- Fixed axle of a seam roller, carried at one end; the roller turns round it on two ball bearings.
- All stations run from the bracket arm's inner face toward the free end.
- Arm: 5 mm thick, with a 6.2 mm hole. An M6 cap nut behind it, threaded 7.2 mm deep, is tightened to 3 N m.
- Bearings: bore 7 mm, inner ring 11.8 mm outside, at 4 to 11 mm and 26 to 33 mm. They must slide on with 0.02 mm of play at most. A loose 15 mm sleeve lies between them.
- An M6 lock nut, 7 mm high and tightened to 2 N m, clamps this stack from 33 mm outward.
- The roller's rim is at 41.5 mm, and nothing may pass it.
- A 10 mm spanner must be able to hold the axle while the roller is off.
- Load: 150 N across the axle at 21.5 mm, without lasting bend.
- Damp, with wallpaper paste; 4,000 a year.

Stainless 303 resists the paste and turns well. Turning alone does not reliably hold the bearing fit, so the journal is ground to 6.99 mm.

A 4 mm long collar sets the first bearing's place and passes the bending into the arm. It is 11.5 mm across, less than the inner ring, so it cannot rub on the bearing's shield. Two flats, 10 mm apart, take the spanner. Next to the collar the journal sees 150 N x 17.5 mm / 33.5 mm3 = 78 MPa in bending, and up to 44 more from the lock nut's pull, against a yield of about 205.

The journal ends at 31.2 mm, inside the outer bearing. The lock nut therefore clamps the ring and not a step, and the thread has room to run out. The M6 tip stops at 41 mm, 0.5 mm inside the rim. At the other end the stud is 11.6 mm long, 0.6 mm short of the cap nut's floor.

The model, in CadQuery:

```python
"""Axle."""

from math import radians, tan
import cadquery as cq

LEG_T = 5
THREAD_D, THREAD_PITCH = 6, 1
NUT_AF = 10
CAP_THREAD_L = 7.2
BEARING_BORE = 7
DRUM_L = 40
DRUM_GAP = 1.5  # to the arm
MOUTH_DEPTH = 8.5
BEARING_SUNK = 2.5  # at the bracket end
JOURNAL_D = BEARING_BORE - 0.01  # ground g6 journal for the 627 bearings
SHOULDER_D = 11.5  # the collar touches the arm and the inner ring only
SHOULDER_AF = NUT_AF  # two flats, by which a spanner holds the axle
SHOULDER_L = DRUM_GAP + BEARING_SUNK
NUT_SEAT = DRUM_GAP + DRUM_L - MOUTH_DEPTH
THREAD_FROM = NUT_SEAT - 0.3  # inside the bearing, so that the whole nut is on thread
JOURNAL_TO = THREAD_FROM - 1.5 * THREAD_PITCH  # the thread runs out, with no groove to weaken it
AXLE_TIP = DRUM_GAP + DRUM_L - 0.5  # stays inside the rim
STUD_L = LEG_T + CAP_THREAD_L - 0.6  # stops short of the cap nut's floor
THREAD_CHAMFER, JOURNAL_CHAMFER, EDGE = 0.7, 0.25, 0.3
CENTRE_D, CENTRE_ANGLE = 1.5, 60
CENTRE_DEPTH = CENTRE_D / 2 / tan(radians(CENTRE_ANGLE / 2))

stud = (
    cq.Workplane("XY")
    .circle(THREAD_D / 2)
    .extrude(-STUD_L)
    .faces("<Z")
    .edges()
    .chamfer(THREAD_CHAMFER)
)
flats = (
    cq.Workplane("XY")
    .rarray(1, SHOULDER_AF + SHOULDER_D, 1, 2)
    .rect(2 * SHOULDER_D, SHOULDER_D)
    .extrude(SHOULDER_L)
)
shoulder = (
    cq.Workplane("XY")
    .circle(SHOULDER_D / 2)
    .extrude(SHOULDER_L)
    .edges("%CIRCLE")
    .chamfer(EDGE)
    .cut(flats)
)
journal = (
    cq.Workplane("XY", origin=(0, 0, SHOULDER_L))
    .circle(JOURNAL_D / 2)
    .extrude(JOURNAL_TO - SHOULDER_L)
    .faces(">Z")
    .edges()
    .chamfer(JOURNAL_CHAMFER)
)
thread = (
    cq.Workplane("XY", origin=(0, 0, JOURNAL_TO))
    .circle(THREAD_D / 2)
    .extrude(AXLE_TIP - JOURNAL_TO)
    .faces(">Z")
    .edges()
    .chamfer(THREAD_CHAMFER)
)
centre = (
    cq.Workplane("XZ")
    .polyline([(0, AXLE_TIP - CENTRE_DEPTH), (CENTRE_D / 2, AXLE_TIP), (0, AXLE_TIP)])
    .close()
    .revolve(360, (0, 0), (0, 1))
)

result = stud.union(shoulder).union(journal).union(thread).cut(centre)
```
